- Holds the eye of a robot's counterbalance cylinder on its pivot pin, and closes the bearing on that side.
- Datum: the free end of the pin, on its axis, measured outward.
- Pin: 45 mm journal with an M12 thread in its end. The needle bearing's inner ring, 45 mm bore, ends flush with the pin.
- Eye: its face stands at 8 mm. A lip seal of 68 mm outside diameter and 7 mm width sits in its mouth and needs a 52 mm running surface.
- The eye swings slowly under a 36 kN radial pull, which the bearing takes. The keeper must only stop it from walking off.
- Grease inside, chips and coolant outside.
- Two in each robot, 3,000 a year.

Three jobs fit one turned disc: clamp the inner ring, carry the seal and stop the eye. No large force reaches it, so mild steel S235 from bar is enough, blackened against rust.

A land of 52 mm diameter and 9 mm length enters the eye. Its end presses on the bearing's inner ring, and the seal runs on its outside. Behind it the disc widens to 76 mm, which covers the 68 mm seal and overlaps the eye's face.

The land is 9 mm long and the eye's face stands at 8, so 1 mm of play is left, or 0.88 mm with the narrowest ring, and the eye swings freely. The disc is 16 mm thick in all, with a 13.5 mm hole for one M12 screw.

Three things shape the land:

- Clamping: a flat end would meet the pin as well as the ring. A ring may be 0.12 mm narrower than its nominal width, and would then stay loose. So the land's end has a recess, 45.1 mm in diameter and 4 mm deep, and presses on the ring alone. The screw is tightened to 25 N m, about 10 kN, so that the hollowed disc doesn't dish.
- Centring: the screw's hole alone would let the land sit 0.75 mm off the axis. A lip seal of this size follows about 0.3 mm. The pin's designer is therefore asked to make the pin 3 mm longer, past the ring's end, which stays the datum here. The pin then enters the recess and holds the disc within 0.05 mm of the axis. Over a flush pin the disc would clamp the ring, but nothing would centre it.
- Lead-in: a 0.8 mm chamfer would leave the land's end 50.4 mm wide, and the free lip is about 50 mm. The edge has a smooth cone instead, 1.5 mm deep and 3.3 mm long, which starts at 49 mm and leaves 5.7 mm of land for the lip.

The part in OpenSCAD (millimetres):

```openscad
// Keeper.

$fn = 192;

LEAD_IN = 0.8;  // chamfer at seats and shaft ends
PIN_FLANGE = [92, 16];
JOURNAL_Z = 25;
EYE_SEAL = [52, 68, 7];
// diameter, thickness, screw hole; the wide rim stops the eye from walking off
KEEPER_D = 76;
KEEPER_T = 16;
KEEPER_HOLE = 13.5;
KEEPER_RECESS = [45.1, 4];  // diameter, depth; it lets the disc press on the ring alone, and a pin made 3 mm longer centres the disc in it
KEEPER_LEAD = [1.5, 3.3];  // a cone that opens the seal's lip: radial, along

module keeper_profile() {
    hole_r = KEEPER_HOLE / 2;
    land_r = EYE_SEAL[0] / 2;
    land_l = JOURNAL_Z - PIN_FLANGE[1];
    recess_r = KEEPER_RECESS[0] / 2;
    recess_l = KEEPER_RECESS[1];
    lead = KEEPER_LEAD[0];
    lead_l = KEEPER_LEAD[1];

    polygon([
        [recess_r, 0],
        [land_r - lead, 0],
        [land_r, lead_l],
        [land_r, land_l],
        [KEEPER_D / 2, land_l],
        [KEEPER_D / 2, KEEPER_T - LEAD_IN],
        [KEEPER_D / 2 - LEAD_IN, KEEPER_T],
        [hole_r, KEEPER_T],
        [hole_r, recess_l],
        [recess_r, recess_l]
    ]);
}

module keeper() {
    rotate_extrude() keeper_profile();
}

keeper();
```
